Signal wiring in a turret's dry rear room ends on terminals that this part holds, 90 mm behind a cast wall. Positions are x, y in mm from the main shaft's axis, y up. Three M4 studs support it at (-46, 22), (46, -14) and (52, 46). The terminals snap on a 15 mm rail, 102 mm long, centred at (0, 6) and fixed by M3 studs at (±30, 6). An 80 mm square motor centred at (-21.7, 96.5) must slide out past the part, and so must a 6 mm hand key at (24.1, 74.2). The lathe's cables rise from the wall between x -68 and -38, below y 12. A 5 mm encoder lead passes through near (0, 46), and other leads need tying. The cover leaves 55 mm either side of the axis below y 23, 73 mm above y 52, and 23 mm below the axis. The part also earths the rail. Make 500 a year.

Everything it holds is light, so a flat sheet of S235, 2 mm thick, will do. Steel holds the pressed-in M3 studs and carries the rail's earth to the supports; zinc plating keeps the contact good. Laser cutting gives the odd outline without a tool.

The outline is what the neighbours leave. The upper edge stops at y = 54, 2.5 mm below the motor's body and 0.5 mm below its power outlet, whose lead passes only once the plate is moved aside. A tongue rises to y = 72 only from x = 32 outward, beyond the hand key. The lower left corner is cut away up to y = -3, so the lathe's cables can rise beside the plate, yet the rail stays backed along its whole length.

An 8 mm hole takes a grommet for the encoder's lead. Pairs of 4 mm holes, 10 mm apart, hold the ties of the other leads, and two single ones near the lower edge hold those of the lathe's cables. The outline's corners are rounded, because leads lie against them.

The model, in FreeCAD:

```python
"""Terminal plate. It leaves the way free for the motor, the crank key and the lathe's cables."""

import FreeCAD as App
import Part
from FreeCAD import Vector

CLEAR = {4: 4.5, 5: 5.5, 6: 6.6, 8: 9}


def mirrored(half):
    return half + [(-x, *rest) for x, *rest in reversed(half) if x]


PANEL_T = 2
PILLARS = [(-46, 22), (46, -14), (52, 46)]
PANEL = [(-32, -21, 3), (52, -21, 3), (52, 25, 10), (58, 40, 10), (58, 72, 3), (32, 72, 3), (32, 54, 8), (-52, 54, 3), (-52, -3, 3), (-32, -3, 5)]
RAIL = (0, 6)
RAIL_STUDS = mirrored([(30, 0)])
GROMMET, GROMMET_D, FEEDBACK_TIE, WELL_TIE, LATHE_TIES = (0, 46), 8, (-42, 47), (42, 64), [(-22, -15), (18, -15)]
TIE_HOLES = [(x + side, y) for x, y in (FEEDBACK_TIE, WELL_TIE) for side in (-5, 5)] + LATHE_TIES
PANEL_HOLES = {CLEAR[4]: PILLARS, 4: TIE_HOLES, GROMMET_D: [GROMMET], 3: [(RAIL[0] + x, RAIL[1]) for x, _ in RAIL_STUDS]}


def outline(corners):
    points = [Vector(x, y, 0) for x, y, _ in corners]
    return Part.Face(Part.makePolygon(points + points[:1]))


def bored(shape, places, d, depth):
    return shape.cut([Part.makeCylinder(d / 2, depth, Vector(x, y, 0)) for x, y in places])


part = outline(PANEL).extrude(Vector(0, 0, PANEL_T))
for x, y, r in PANEL:
    middle = Vector(x, y, PANEL_T / 2)
    part = part.makeFillet(r, [e for e in part.Edges if e.CenterOfMass.distanceToPoint(middle) < 0.01])

for d, places in PANEL_HOLES.items():
    part = bored(part, places, d, PANEL_T)

result = part
Part.show(result)
```
